Inside the wrist of a robot arm, one part must hold the tool drive's fixed gear ring and back up the tool's bearing. Datum: the neck's front face, forward positive, in mm.

- Neck: bore 45, outside 70.4, eight M3 threads on 64, first at 22.5°.
- Gear ring: 40 across, 5 thick, front face at −12.2, six M2.5 from behind on 35, first at 30°. A motor adapter follows in the same 40 bore; its larger rim ends at −20.3.
- Crossed roller bearing, 30 × 55 × 10: back at +7. An outer ring holds it, bore 55, back face at +4.2. The neck's eight screws pass through and must clamp the bearing.
- Turning inside: a cup of 27.7 up to +5, a nut of 35 from +5 to +7, the bearing's inner race up to 41.6.

Torque 7.3 N m, bending 16 N m. Grease inside, water jets outside. 300 a year.

Gear ring and bearing must run true to each other, and every surface is round, so the carrier is turned from 6061-T6. It is drilled from both ends, then anodised and dyed.

Its body fits the neck at 44.97 mm. A 4 mm flange rests on the neck's face, and a 54.97 mm spigot enters the outer ring and ends against the bearing at +7. The flange's front is at +4.0, so 0.2 mm stays open to the outer ring. The screws therefore clamp the bearing and not the flange.

Inside, a 40 mm pocket takes the gear ring. Six M2.5 at about 2.5 kN hold 6 × 2.5 × 0.1 × 17.5 = 26 N m by friction, even greased, against 7.3. Ahead of it the bore is 29.9 mm round the cup and 37 mm round the nut, about 1 mm clear each way. A shallow recess of 47 mm frees the inner race.

One O-ring groove seals the neck, and another in the flange seals the outer ring.

The model, in build123d:

```python
"""J6 gear carrier. z runs forward along the axis; the neck's front face is at z = 43."""

import math
from collections import namedtuple
from functools import cache
from build123d import *

O_SEAT, O_WIDTH = 0.75, 1.5  # groove for a cord of 1: squeezed 25%, filled 70%
SLIP = 0.03
NIP = 0.2  # left open beside a ring that screws clamp, so that they bear on the ring
PITCH = {2: 0.4, 2.5: 0.45, 3: 0.5, 4: 0.7, 5: 0.8, 6: 1, 16: 1.5, 20: 0.75}
CLEAR = {2: 2.4, 2.5: 2.9, 3: 3.4, 4: 4.5, 5: 5.5, 6: 6.6}  # ISO 273 medium
REAM_RUN = 0.5
PILOT_LEAD = 0.2
Bearing = namedtuple("Bearing", "name d od w")
CUP_OD = 40
CUP_W = 5
CUP_PCD = 35
CUP_PD = 27.94
CUP_DEPTH = 17.2
ROLLER_6 = Bearing("crossed roller", 30, 55, 10)
NECK_D = 71
NECK_END = 43
RING_BACK = 47.2
RING_PCD = 64
RING_BOLTS = 8
ROLLER_6_AT, CARRIER_D, ADAPTER = 50, 45, 5.8


def circle(pcd, count, start=0, at=(0, 0)):
    return [(at[0] + pcd / 2 * math.cos(t), at[1] + pcd / 2 * math.sin(t)) for t in (math.radians(start + 360 * k / count) for k in range(count))]


CUP_SEAT = ROLLER_6_AT - 2 - CUP_DEPTH
MOTOR_6_FACE = CUP_SEAT - CUP_W - ADAPTER


def rod(start, end, d, end_d=None):
    """A round bar or cone from one point to another."""
    way = Vector(end) - Vector(start)
    at = Plane(start, z_dir=way)
    return Solid.make_cone(d / 2, end_d / 2, way.length, at) if end_d else Solid.make_cylinder(d / 2, way.length, at)


Cut = namedtuple("Cut", "kind name side spots size top floor more")


def spot(side, at, level):
    u, v = at
    return Vector({"X": (level, u, v), "Y": (u, level, v), "Z": (u, v, level)}[side[1]])


def sign(side):
    return 1 if side[0] == "+" else -1


def lead(cut):
    return {"spigot": 0.8, "pilot": PILOT_LEAD}.get(cut.kind, 0.5)


def face_groove(name, side, d, width, top, floor):
    """Round the axis; d is its middle."""
    return Cut("groove", name, side, [(0, 0)], d, top, floor, width)


def drilled(name, side, spots, d, top, floor, through=True):
    return Cut("drill", name, side, spots, d, top, floor, through)


def tapped(name, side, spots, m, top, depth, through=False):
    return Cut("tap", name, side, spots, m, top, top - sign(side) * depth, through)


def tap_drill(m):
    return round(m - PITCH[m], 2)


def drill_shape(side, at, d, top, floor):
    """A blind hole that ends in the drill's point."""
    tip = spot(side, at, floor - sign(side) * 0.3 * d)
    return [rod(spot(side, at, top), spot(side, at, floor), d), Solid.make_cone(d / 2, 0, 0.3 * d, Plane(spot(side, at, floor), z_dir=tip - spot(side, at, floor)))]


def removed(cut):
    """What one cut takes away."""
    side, d, up = cut.side, cut.size, sign(cut.side)
    top = cut.top + up * 0.2
    bar = lambda at, d, a, b, end_d=None: rod(spot(side, at, a), spot(side, at, b), d, end_d)
    if cut.kind in ("face", "pocket"):
        u0, u1, v0, v1 = cut.spots
        wire = Wire.make_polygon([spot(side, at, cut.floor) for at in ((u0, v0), (u1, v0), (u1, v1), (u0, v1))])
        face = Face(wire).fillet_2d(d, Face(wire).vertices()) if d else Face(wire)
        return [Solid.extrude(face, spot(side, (0, 0), top - cut.floor))]
    shapes = []
    for at in cut.spots:
        if cut.kind in ("spigot", "pilot"):
            land = cut.top - up * lead(cut)
            shapes += [bar(at, cut.more, top, cut.floor).cut(bar(at, d, land, cut.floor), bar(at, d, land, top, d - 2 * abs(top - land)))]
        elif cut.kind == "groove":
            shapes += [bar(at, d + cut.more, top, cut.floor).cut(bar(at, d - cut.more, top, cut.floor))]
        elif cut.kind == "seat":
            shapes += [bar(at, d, top, cut.floor), bar(at, d, cut.top - up * 0.5, cut.top, d + 1)]
        elif cut.kind == "mouth":
            shapes += [bar(at, d / 2, cut.top - up * d / 4, top, d + 2 * abs(top - cut.top))]
        elif cut.kind in ("bore", "sink"):
            shapes += [bar(at, d, top, cut.floor)]
        elif cut.more:
            shapes += [bar(at, d, top, cut.floor - up * 0.2)]
        elif cut.kind == "drill":
            shapes += drill_shape(side, at, d, top, cut.floor)
        elif cut.kind == "ream":
            shapes += [bar(at, d, top, cut.floor), *drill_shape(side, at, d - 0.2, cut.floor, cut.floor - up * REAM_RUN)]
        else:
            shapes += [bar(at, d, top, cut.floor), *drill_shape(side, at, tap_drill(d), cut.floor, cut.floor - up * 2 * PITCH[d])]
    return shapes


def machined(blank, cuts):
    with BuildPart() as piece:
        add(blank)
        add([shape for cut in cuts for shape in removed(cut)], mode=Mode.SUBTRACT, clean=False)
    return piece.part


RING_SCREWS = circle(RING_PCD, RING_BOLTS, 22.5)


def profile(outside, inside):
    """Half a section as (radius, z). Both lists run up the axis, as (diameter, z) or (diameter, z, chamfer)."""
    ring = [(Vector(p[0] / 2, p[1]), p[2] if len(p) > 2 else 0) for p in (*outside, *inside[::-1])]
    points = []
    for k, (p, c) in enumerate(ring):
        points += [p + (ring[j % len(ring)][0] - p).normalized() * c for j in (k - 1, k + 1)] if c else [p]
    return [(round(p.X, 4), round(p.Y, 4)) for p in points]


def turned(section, cuts=()):
    with BuildPart() as piece:
        with BuildSketch(Plane.XZ):
            with BuildLine():
                Polyline(*section, close=True)
            make_face()
        revolve(axis=Axis.Z)
    return machined(piece.part, cuts) if cuts else piece.part


def ring_groove(fit, bore, z):
    """For an O-ring, round a pilot that goes into that bore; z is the groove's middle."""
    low, high, root = z - O_WIDTH / 2, z + O_WIDTH / 2, bore - 2 * O_SEAT
    return [(fit, low), (root, low), (root, high), (fit, high)]


CUP_SCREWS = circle(CUP_PCD, 6, 30)
WRIST_RING = 56
CARRIER_RING = NECK_END - 3
CARRIER_FACE = RING_BACK - NIP
CARRIER = (profile([(CARRIER_D - SLIP, MOTOR_6_FACE + 3, 0.5), *ring_groove(CARRIER_D - SLIP, CARRIER_D, CARRIER_RING), (CARRIER_D - SLIP, NECK_END), (NECK_D - 0.6, NECK_END),
                    (NECK_D - 0.6, CARRIER_FACE, 0.3), (ROLLER_6.od - SLIP, CARRIER_FACE), (ROLLER_6.od - SLIP, ROLLER_6_AT, 0.3)],
                   [(CUP_OD, MOTOR_6_FACE + 3, 0.4), (CUP_OD, CUP_SEAT), (CUP_PD + 2, CUP_SEAT), (CUP_PD + 2, NECK_END + 2, 0.5), (37, NECK_END + 2), (37, ROLLER_6_AT - 0.6), (47, ROLLER_6_AT - 0.6), (47, ROLLER_6_AT)]),
           [drilled("screw holes", "+Z", RING_SCREWS, CLEAR[3], CARRIER_FACE, NECK_END), tapped("gear screws", "-Z", CUP_SCREWS, 2.5, CUP_SEAT, 6.5),
            face_groove("groove for the O-ring", "+Z", WRIST_RING + 1, 1.6, CARRIER_FACE, RING_BACK - O_SEAT)])


@cache
def make_j6_gear_carrier():
    return turned(*CARRIER)


result = make_j6_gear_carrier()
```
